- The mouth through which a drone's 20-litre spray tank is filled. It is made apart from the tank.
- Datum: the tank's flat outer wall, on the neck's axis; heights outward, in mm.
- Tank: HDPE, 3 thick, with a 96 mm hole in a flat land 130 across. Only the strap's hinge may overhang, at the front.
- Cap: screws on outside, over a 106 mm core, with 8 mm pitch and ridges 2 high. Its skirt ends at 14, and its gasket seals on the rim at 38.
- A strainer basket, 90 across with a 94.6 mm flange, drops in and rests at height 3.
- The cap's strap, 11.8 wide, swings on an M3 pin 68 in front of the axis, at height 8.
- A can may lean on the rim with 100 N.
- Crop chemicals, sunlight. 2,000 a year.

The neck must join the tank without a leak for years, so I make it of the same HDPE and weld it. A spigot fills the 96 mm hole through the wall. Round it a flange, 122 mm across, gives a weld 13 mm wide, ample for the 3.8 N m of a leaning can.

It is moulded between two slides, which form the outside thread directly. The thread is one and a half turns and starts at 21 mm, which leaves the wall below it plain for the end of the cap's skirt. The wall is 3 mm thick, and its top is a flat rim for the gasket.

Inside, the bore steps from about 100 to 91 mm at height 3. That ledge carries the strainer's flange and lets the basket through.

In front, two lugs hold the strap's pin, with 12 mm between them. They are 13 mm tall and so stay 1 mm under the cap's skirt. The pin's hole is drilled, as it lies across the draw.

CAD program (CadQuery, mm):

```python
"""Filler neck."""

import math
import cadquery as cq

DRAFT = 0.6
TANK_WALL = 3
NECK_D = 106
NECK_BORE = 100
NECK_TOP = 38
FILLER_D = 96
CAP_PITCH = 8
CAP_DEPTH = 2
CAP_CREST = 2.6
CAP_START = 21
CAP_TURNS = 1.5
CAP_PIN = (-68, 8)


def half_turn(n):
    """Half turn n of a coarse thread about z."""
    core, crest = NECK_D / 2 - 0.4, NECK_D / 2 + CAP_DEPTH
    tip = CAP_CREST / 2
    root = tip + (crest - core) * math.tan(math.radians(30))
    helix = cq.Wire.makeHelix(CAP_PITCH, CAP_PITCH / 2, core)
    ridge = (
        cq.Workplane("XZ")
        .polyline([(core, -root), (crest, -tip), (crest, tip), (core, root)])
        .close()
        .sweep(helix, isFrenet=True)
    )
    return ridge.rotate((0, 0, 0), (0, 0, 1), 180 * n - 90).translate((0, 0, CAP_START + n * CAP_PITCH / 2))


def moulded_filler_neck():  # welded on because the tank's mould can't release a leaning neck
    r, inner, hole, (y, z) = NECK_D / 2, NECK_BORE / 2, FILLER_D / 2, CAP_PIN
    inside = [(hole - 2.4, -TANK_WALL), (hole - 2.5, 3), (inner - 0.4, 3), (inner, NECK_TOP)]
    neck = (
        cq.Workplane("XZ")
        .polyline([*inside, (r - 0.4, NECK_TOP), (r, NECK_TOP - 1), (r, 3.4), (r + 8, 2.4), (r + 8, 0), (hole - 0.05, 0), (hole - 0.15, -TANK_WALL)])
        .close()
        .revolve(360, (0, 0), (0, 1))
    )
    for n in range(round(2 * CAP_TURNS)):
        neck = neck.union(half_turn(n))
    lugs = (
        cq.Workplane("XZ")
        .workplane(offset=r - 1.5)
        .pushPoints([(x, (z + 5) / 2) for x in (7.8, -7.8)])
        .rect(3.6, z + 5)
        .extrude(5 - y - (r - 1.5), taper=DRAFT)
    )
    return neck.union(lugs)


def make_filler_neck():
    pin_hole = cq.Workplane("YZ").pushPoints([CAP_PIN]).circle(3.4 / 2).extrude(12, both=True)
    return moulded_filler_neck().cut(pin_hole)


result = make_filler_neck()
```
